In an actuator's gear train this double gear drives the output gear, and a hand control lifts it by 5.7 mm, 6.4 mm at most, to free that gear. Heights count from the output gear's lower face, which is also where the part rests. The output gear, 26.4 mm away, has 50 teeth of module 0.8 (shift -0.3), is 4.5 mm wide, has a 0.45 mm chamfer on its teeth's upper ends, carries fittings up to 6.5 mm, and may rise or sink by 0.65 mm; it needs 2.14 N m. The driving pinion, 20.65 mm away, has 14 teeth of module 0.7 (shift 0.3) from 8.6 to 19.6 mm, must stay in mesh throughout, and has a larger wheel directly above it. The part turns and slides on a 5 mm rod, on two bronze bushes 8 mm outside and 5 mm long. Greased once; 10,000 a year.

The centre distances fix the teeth: 16 of module 0.8 below, 45 of module 0.7 above. The output takes 2.14 N m / 20 mm = 107 N on 4.5 mm of face, about 85 MPa at the tooth root. With that gear sunk by 0.65 mm, and 0.45 mm lost to the chamfer on each of the two gears, 2.95 mm of full face is left and the stress is about 130 MPa, which sintered steel carries. Pinion and wheel are pressed as one, so no joint has to hold the torque.

The pinion is 8.5 mm long, though only 4.5 mm works. The rest carries the wheel over the output gear's fittings, with 1.35 mm to spare when they rise. Lifted by 5.7 mm, the pinion clears the output teeth by 1.2 mm, or 0.55 mm if that gear has risen. The 4 mm wheel then still runs on its driver, and at full lift it ends at 18.9 mm, below the wheel above.

Falling back, tooth may land on tooth, so the pinion's lower end has a 0.45 mm chamfer. The 8 mm bore is reamed for the bushes and leaves 1.6 mm under the pinion's teeth.

The part in CadQuery (millimetres):

```python
"""Third idler."""

import math
import cadquery as cq

STAGES = [(0.5, 12, 45, 0.35), (0.5, 12, 48, 0.35), (0.7, 14, 45, 0.3), (0.8, 16, 50, 0.3)]
PRESSURE_ANGLE, THINNING = 20, 0.09  # each tooth is thinned by this part of the module
TOOTH_LEAD_W, TOOTH_LEAD_H, TOOTH_LAND = 0.8, 0.45, 0.15  # the chamfer on tooth ends that slide into mesh
IDLER_WIDTHS = {1: (5.5, 3.5), 2: (11, 3.5), 3: (8.5, 4)}  # pinion, wheel
IDLER_BUSHES = {2: (5, 4), 3: (8, 5)}


def polar(radius, angle):
    return radius * math.cos(math.radians(angle)), radius * math.sin(math.radians(angle))


def teeth(module, count, shift):
    """The outline of an involute spur gear, with a tooth on +X."""
    pressure, pitch, step = math.radians(PRESSURE_ANGLE), module * count / 2, 360 / count
    base, tip, root = pitch * math.cos(pressure), pitch + module * (1 + shift), pitch - module * (1.25 - shift)
    at_pitch = module * (math.pi / 2 + 2 * shift * math.tan(pressure) - THINNING) / (2 * pitch)

    def half(radius):
        roll = math.acos(min(base / radius, 1))
        return math.degrees(at_pitch + math.tan(pressure) - pressure - math.tan(roll) + roll)

    radii = [base + (tip - base) * part for part in (0, 0.15, 0.4, 0.7, 1)]
    outline = cq.Workplane("XY").moveTo(*polar(root, -half(base)))
    for k in range(count):
        middle = k * step
        outline = (
            outline.lineTo(*polar(base, middle - half(base)))
            .spline([polar(r, middle - half(r)) for r in radii[1:]], includeCurrent=True)
            .threePointArc(polar(tip, middle), polar(tip, middle + half(tip)))
            .spline([polar(r, middle + half(r)) for r in radii[-2::-1]], includeCurrent=True)
            .lineTo(*polar(root, middle + half(base)))
            .threePointArc(polar(root, middle + step / 2), polar(root, middle + step - half(base)))
        )
    return outline.close()


def pinion_outline(stage):
    module, count, _, shift = STAGES[stage]
    return teeth(module, count, shift)


def wheel_outline(stage):
    module, _, count, shift = STAGES[stage]
    return teeth(module, count, -shift)


def tooth_lead_in(tip, end, inward):
    """What a chamfer with a land takes off the teeth's ends at the height end; inward is the way into the gear."""
    land, floor = tip - TOOTH_LAND, end + inward * TOOTH_LEAD_H
    return (
        cq.Workplane("XZ")
        .polyline([(land - TOOTH_LEAD_W, end), (land, floor), (tip + 1, floor), (tip + 1, end)])
        .close()
        .revolve(360, (0, 0, 0), (0, 1, 0))
    )


def tip_radii(stage):
    module, pinion, wheel, shift = STAGES[stage]
    return module * (pinion / 2 + 1 + shift), module * (wheel / 2 + 1 - shift)


def idler(number, bore):
    """A wheel of one stage on top of the pinion of the next."""
    pinion_w, wheel_w = IDLER_WIDTHS[number]
    wheel = wheel_outline(number - 1).extrude(wheel_w).translate((0, 0, pinion_w))
    return (
        pinion_outline(number)
        .extrude(pinion_w)
        .union(wheel)
        .cut(cq.Workplane("XY").circle(bore / 2).extrude(pinion_w + wheel_w))
    )


bore = IDLER_BUSHES[3][0]

result = idler(3, bore).cut(tooth_lead_in(tip_radii(3)[0], 0, 1))
```
